In a suction fan, this piece carries the motor and parts it from the impeller. Air leaves the impeller's rim, turns up round the piece and flows inward to the motor.

Datum: the motor's front face, with up meaning away from the impeller.
- Motor: 164 g, 35.8 across, 20,000 rpm, about 9 W of heat. Boss 13 across, reaching 3.5 mm down. Two M3 holes, 25 mm apart and 5 mm deep.
- Impeller: 66 across, its back 4 mm below the datum.
- Hood: inner wall 37.8 mm from the axis up to 0.3 mm below the datum, then sloping in to 32.8 mm at the roof, 5.1 mm up. Three round seats in the roof, 6.2 across and 0.6 deeper, stand 27.3 mm from the axis at 0°, 120° and 240°. ST2.9 tapping screws come down through them and end 1 mm below the datum.

The air is damp. 60,000 a year.

The plate carries a fast, warm motor over a narrow gap, so it has to stay stiff when hot: I mould it in glass-filled nylon.

It is 67 mm across, which covers the impeller and leaves a ring 4.3 mm wide for the air. Over the plate's edge, where the hood slopes in, the way narrows to 2.95 mm. At 2.5 mm thick it stays 1.5 mm off the impeller's back. The motor's screws are countersunk, because ordinary heads would strike the impeller. A hole of 13.2 mm centres the motor on its boss.

Three posts, 6 mm across, rise into the hood's seats, which centre the plate, and take the screws from above. Between them stand six curved vanes, 4.9 mm high, that turn the swirling air in toward the motor. They stop 0.2 mm short of the roof, so that only the posts bear.

The model, in build123d:

```python
"""Motor plate. The datum, the motor's front face, lies at z = 57.5, and up is +z."""

from math import cos, radians, sin, tan
from build123d import *

DRAFT = 0.7
PILOT = 2.3
BOSS = 6
CUT = Mode.SUBTRACT
PLATE_R, PLATE_Z, FAN_MOTOR_Z, VANES, VANE_Z = 33.5, 55, 57.5, 9, 62.6
POST_SEAT = 0.6
FAN_BOSS_D = 13
FAN_HOLES = 25


def polar(r, angle, x=0):
    return x + r * cos(radians(angle)), r * sin(radians(angle))


PLATE_SCREWS = [polar(27.3, a) for a in (0, 120, 240)]


def outline(corners, plane=Plane.XY):
    """A closed sketch through (u, v) or (u, v, corner radius)."""
    with BuildSketch(plane) as sketch:
        with BuildLine():
            Polyline(*[c[:2] for c in corners], close=True)
        make_face()
        for u, v, radius in (c for c in corners if len(c) == 3):
            fillet(sketch.vertices().sort_by_distance((u, v, 0))[0], radius)
    return sketch.sketch


def turned(corners):
    """A section (r, z) revolved about z."""
    with BuildPart() as part:
        revolve(outline(corners, Plane.XZ), Axis.Z)
    return part.part


def pin(d, z0, z1, draft=DRAFT):
    """A boss or core pin, d across at z0, that narrows toward z1."""
    return turned([(0, z0), (d / 2, z0), (d / 2 - abs(z1 - z0) * tan(radians(draft)), z1), (0, z1)])


def drafted(sketch, height, angle):
    """A flat sketch extruded along z (down, if height is negative), narrowing by angle."""
    base = Plane((0, 0, sketch.face().center().Z), z_dir=(0, 0, height))
    with BuildPart() as part:
        extrude(sketch, abs(height), dir=base.z_dir)
        if angle:
            draft(part.faces().sort_by(Axis.Z)[1:-1], base, angle)
    return part.part


def vane(points, width, z):
    """A curved blade through three (r, angle)."""
    with BuildSketch(Plane.XY.offset(z)) as sketch:
        with BuildLine(mode=Mode.PRIVATE) as line:
            ThreePointArc(*[polar(*p) for p in points])
        SlotArc(line.edge(), width)
    return sketch.sketch


with BuildPart() as plate:
    add(pin(2 * PLATE_R, PLATE_Z, FAN_MOTOR_Z, 0))
    # Vanes that turn the air back to the motor
    guide = drafted(vane([(31.5, -14), (26.5, -4), (21, 3)], 1.4, FAN_MOTOR_Z), VANE_Z - FAN_MOTOR_Z - 0.2, DRAFT)
    for k in range(VANES):
        if k % 3:
            add(guide.rotate(Axis.Z, k * 360 / VANES + 6))
    with Locations(*PLATE_SCREWS):
        add(pin(BOSS, FAN_MOTOR_Z - 1, VANE_Z + POST_SEAT))
        add(pin(PILOT, PLATE_Z + 1, VANE_Z + POST_SEAT, 0), mode=CUT)
    # Face for a 545 motor: its boss of 13, and two M3 at 25
    add(pin(FAN_BOSS_D + 0.2, PLATE_Z, FAN_MOTOR_Z, 0), mode=CUT)
    with PolarLocations(FAN_HOLES / 2, 2):
        add(turned([(0, PLATE_Z), (3.4, PLATE_Z), (1.7, PLATE_Z + 1.7), (1.7, FAN_MOTOR_Z), (0, FAN_MOTOR_Z)]), mode=CUT)

result = plate.part
```
